- Covers the toothed belts along one side of a roller bed, from the bed's left end to a seam with the next cover at x = 1,390.
- Datum: left end, centreline, top of the side beam; y runs outward, z up.
- Roller at x 502, z −29, movable ±7 in x. Its tread, 125 diameter and 60 wide at y 400, must carry a skid at z 33.5. Its tube is 42.4 in diameter.
- Pulley discs reach z 18.5, their screw heads y 294.
- The beam's lip reaches y 500.
- M6 threaded posts, tops at z 22, y 485: x 150, 750, 1,350.
- M6 threaded seats at z −79.5, y 264: x 350, 390, 1,370.
- A 28 mm post rises at x 35, y 470, from an 8 mm plate that reaches x 60 and y 495. A roller of 80 diameter is bolted on the post, its underside at z 28. An end plate's lip reaches x 55 and y 440, with its top at z 0.
- Removable for belt service; indoors, inside a fence whose gates stop the bed. 40 a year.

One folded strip of 2 mm pre-galvanised sheet closes the belts from outside, top and inside, and needs no paint. The underside stays open, as do gaps before and behind the tread, about 9 mm each, or up to 16 on one side with the roller moved 7; the fence keeps hands away while the rollers turn. The top lies at z 24, 9.5 below the skid. The inner skirt at y 280 clears the screw heads by 14 and ends in a foot for the lower screws.

The tread comes up through a window of 90 × 68. At the sheet's underside the tread is 72 long, so with the roller moved 7 there is still about 2 mm free. The skirt's notch for the tube is 62 wide and keeps 2.8 mm in the same position.

At the bed's end the skirt is cut away over 60 mm to pass the end plate's lip, and a 32 mm hole clears the post, whose roller must come off before the guard is lifted. Holes of 7 mm let the M6 screws find their threads. The sheet stops 0.5 mm short of the seam.

The model, in build123d:

```python
"""Left guard. x = 0 is the bed's middle, 2630 from its left end; outward is -Y; z = 0 is the side beam's top."""

from build123d import *

RIVET_NUT_HEAD = 0.5
BED_L, BED_W, BED_Z = 5260, 940, 230
BEAM_H = 145
BEAM_T = 5
BEAM_LIP = 30
END_X, WEB_Y, BEAM_TOP = BED_L / 2, BED_W / 2, BED_Z + BEAM_H
FOOT_Z = BED_Z + BEAM_T
END_LIP = 55
CROSS_W = 80
CROSS_H = 60
GUARD_SEAMS = (-1240, -180, 1240)  # the belt guard is folded in four lengths
CROSS_XS, CROSS_NUT_X = (-2260, *GUARD_SEAMS, 2260), 20
ROLLER_PITCH, ROLLER_Z, SKID_TRACK = 1064, BED_Z + 116, 800
ROLLER_XS = [k * ROLLER_PITCH for k in range(-2, 3)]
TREAD_Y = SKID_TRACK / 2
TUBE_D = 42.4
MOTOR_X, MOTOR_HEIGHT = 662.5, 71  # the motor stands beyond this length, which needs no cut-out for it
MOTOR_Z = BED_Z + MOTOR_HEIGHT
MOTOR_CASE_W = 110
GUARD_T, GUARD_R, GUARD_TOP, GUARD_FOOT = 2, 2, ROLLER_Z + 53, 28
GUARD_YS = (-WEB_Y - BEAM_LIP, -280)
GUARD_FOOT_Y, GUARD_FOOT_Z = GUARD_YS[1] + 16, FOOT_Z + CROSS_H + RIVET_NUT_HEAD
WINDOW_W = 68
GUARD_WINDOW_L, GUARD_NOTCH_W = 90, 62  # tread and tube stay clear at both ends of the shaft's slots
POST_Y = -WEB_Y - 15
POST_XS = sorted([-2480, -1880, -710, 530, 1880, 2480, *[seam + s * CROSS_W / 2 for seam in GUARD_SEAMS for s in (-1, 1)]])
ENTRY_X = END_X - 35
Z = Vector(0, 0, 1)
ON_BASE = (Align.CENTER, Align.CENTER, Align.MIN)


def rods(points, way, d, length, mode=Mode.ADD):
    with Locations(*[Plane(p, z_dir=way) for p in points]):
        Cylinder(d / 2, length, align=ON_BASE, mode=mode)


def holes(points, way, d, depth):
    if points:
        rods(points, way, d, depth, Mode.SUBTRACT)


def block(xs, ys, zs, mode=Mode.ADD):
    with Locations((sum(xs) / 2, sum(ys) / 2, sum(zs) / 2)):
        Box(abs(xs[1] - xs[0]), abs(ys[1] - ys[0]), abs(zs[1] - zs[0]), mode=mode)


def about(size, middle=0):
    return middle - size / 2, middle + size / 2


def folded(plane, line, t, r):
    """Section of a sheet with square bends of inside radius r; the metal lies left of the line."""
    face = [Vector(p) for p in line]
    ways = [(b - a).normalized() for a, b in zip(face, face[1:])]
    left = [Z.cross(w) * t for w in ways]
    back = [face[0] + left[0], *(p + a + b for p, a, b in zip(face[1:], left, left[1:])), face[-1] + left[-1]]
    with BuildSketch(plane) as section:
        Polygon(*face, *back[::-1], align=None)
        for k in range(1, len(face) - 1):
            radii = (r + t, r) if ways[k - 1].cross(ways[k]).Z > 0 else (r, r + t)
            for corner, radius in zip((face[k], back[k]), radii):
                fillet(section.vertices().sort_by_distance(corner)[0], radius)
    return section.sketch


x0 = -END_X
x1 = GUARD_SEAMS[0]

near, far = GUARD_YS
top, foot = GUARD_TOP - BEAM_TOP, GUARD_FOOT_Z - BEAM_TOP
line = [(near + GUARD_T, 1), (near + GUARD_T, top - GUARD_T), (far, top - GUARD_T), (far, foot), (far + GUARD_FOOT, foot)]
skirt = (far - 1, far + GUARD_FOOT)
with BuildPart() as guard:
    extrude(folded(Plane.YZ.offset(x0 + 0.5), line, GUARD_T, GUARD_R), x1 - x0 - 1)
    for x in [x for x in ROLLER_XS if x0 < x < x1]:
        with BuildSketch(Plane.XY.offset(top)):
            with Locations((x, -TREAD_Y)):
                RectangleRounded(GUARD_WINDOW_L, WINDOW_W, 4)
        extrude(amount=-GUARD_T, mode=Mode.SUBTRACT)
        block(about(GUARD_NOTCH_W, x), skirt, (foot, ROLLER_Z + TUBE_D / 2 + 6 - BEAM_TOP), Mode.SUBTRACT)
    if x0 < MOTOR_X < x1:
        block(about(MOTOR_CASE_W + 20, MOTOR_X), skirt, (foot, MOTOR_Z + 42 - BEAM_TOP), Mode.SUBTRACT)
    for s in [s for s in (-1, 1) if x0 < s * ENTRY_X < x1]:
        block((s * (END_X - END_LIP - 5), s * END_X), skirt, (foot, 3), Mode.SUBTRACT)
        holes([(s * ENTRY_X, -WEB_Y, top)], -Z, 32, GUARD_T)
    holes([(x, POST_Y, top) for x in POST_XS if x0 < x < x1], -Z, 7, GUARD_T)
    holes([(x, GUARD_FOOT_Y, foot) for c in CROSS_XS for x in about(2 * CROSS_NUT_X, c) if x0 < x < x1], Z, 7, GUARD_T)

result = guard.part
```
